- Fixed on the end of a choke shaft, this part is driven by a loose lever beside it, and by a light spring between the two.
- Shaft end: M4 with a flat 1.3 mm from the axis. Take the flat's direction as 0°, angles anticlockwise from the front. The shoulder is the axial datum.
- The lever lies in front, from 2.9 to 4.4 mm ahead of the shoulder. A notch in it, open outward from 5.5 mm radius, drives at -105° on something 3 mm wide; beyond 7.3 mm there are other parts.
- Force there: up to 17 N, sideways.
- The spring's coil, 7.4 mm outside, fills the gap between. Its leg pulls on the same feature.
- Damp, dusty air.
- 30,000 a year.

The drive must reach forward past the spring into the lever, so a flat arm with one bent dog does it.

The dog is 3 mm wide and lies between 5.8 and 7.0 mm radius. That clears the coil by 2.1 mm and stays inside the 7.3 mm limit. It reaches 4.2 mm ahead of the shoulder, through most of the lever's thickness without coming out at the front.

I use 1.2 mm steel DC01. The 17 N acts about 4 mm in front of the arm and twists the short 3 mm neck behind the dog, at about 65 MPa. That is the weakest place, and mild steel holds it.

The hub is only 8.4 mm across, enough to seat a nut. Its D-shaped hole, with 0.05 mm at the flat, sets the dog's angle on the shaft. The arm is pierced and bent in a progressive die, tumbled and zinc plated.

The model, in FreeCAD:

```python
"""Choke arm. Its back, under the nut, is at z = 0; the shaft's shoulder is at z = 1.2, and +z is toward the front."""

import FreeCAD as App
import Part
from FreeCAD import Vector
from math import sqrt

CHOKE_FLAT = 1.3
CHOKE_Y = 41
ARM_Y = 45.6
CHOKE_ARM_T = 1.2
DOG_R = 5.8
DOG_W = 3
DOG_ANGLE = -105
CHOKE_THREAD_D = 4
BEND_R = 0.6

t, edge = CHOKE_ARM_T, DOG_R - BEND_R
leg_z = t + BEND_R
top = leg_z + ARM_Y - CHOKE_Y - 1


def side_point(x, z):
    return Vector(x, -DOG_W / 2, z)


def bend_middle(r):
    return side_point(edge + r * sqrt(0.5), leg_z - r * sqrt(0.5))


# The strip with its bent-up dog, drawn from the side
back_start = side_point(0, 0)
back_end = side_point(edge, 0)
outer_start = side_point(DOG_R + t, leg_z)
outer_end = side_point(DOG_R + t, top)
inner_end = side_point(DOG_R, top)
inner_start = side_point(DOG_R, leg_z)
front_end = side_point(edge, t)
front_start = side_point(0, t)
profile = Part.Wire([
    Part.makeLine(back_start, back_end),
    Part.Arc(back_end, bend_middle(BEND_R + t), outer_start).toShape(),
    Part.makeLine(outer_start, outer_end),
    Part.makeLine(outer_end, inner_end),
    Part.makeLine(inner_end, inner_start),
    Part.Arc(inner_start, bend_middle(BEND_R), front_end).toShape(),
    Part.makeLine(front_end, front_start),
    Part.makeLine(front_start, back_start),
])
dog = Part.Face(profile).extrude(Vector(0, DOG_W, 0))
dog.rotate(Vector(0, 0, 0), Vector(0, 0, 1), DOG_ANGLE)

# The hole for a shaft with a flat
hole_r = (CHOKE_THREAD_D + 0.1) / 2 + 0.03
flat = CHOKE_FLAT + 0.05
half = sqrt(hole_r**2 - flat**2)
flat_start = Vector(flat, -half, 0)
flat_end = Vector(flat, half, 0)
d_profile = Part.Wire([
    Part.makeLine(flat_start, flat_end),
    Part.Arc(flat_end, Vector(-hole_r, 0, 0), flat_start).toShape(),
])
d_hole = Part.Face(d_profile).extrude(Vector(0, 0, t))

result = Part.makeCylinder(4.2, t).fuse(dog).cut(d_hole).removeSplitter()
Part.show(result)
```
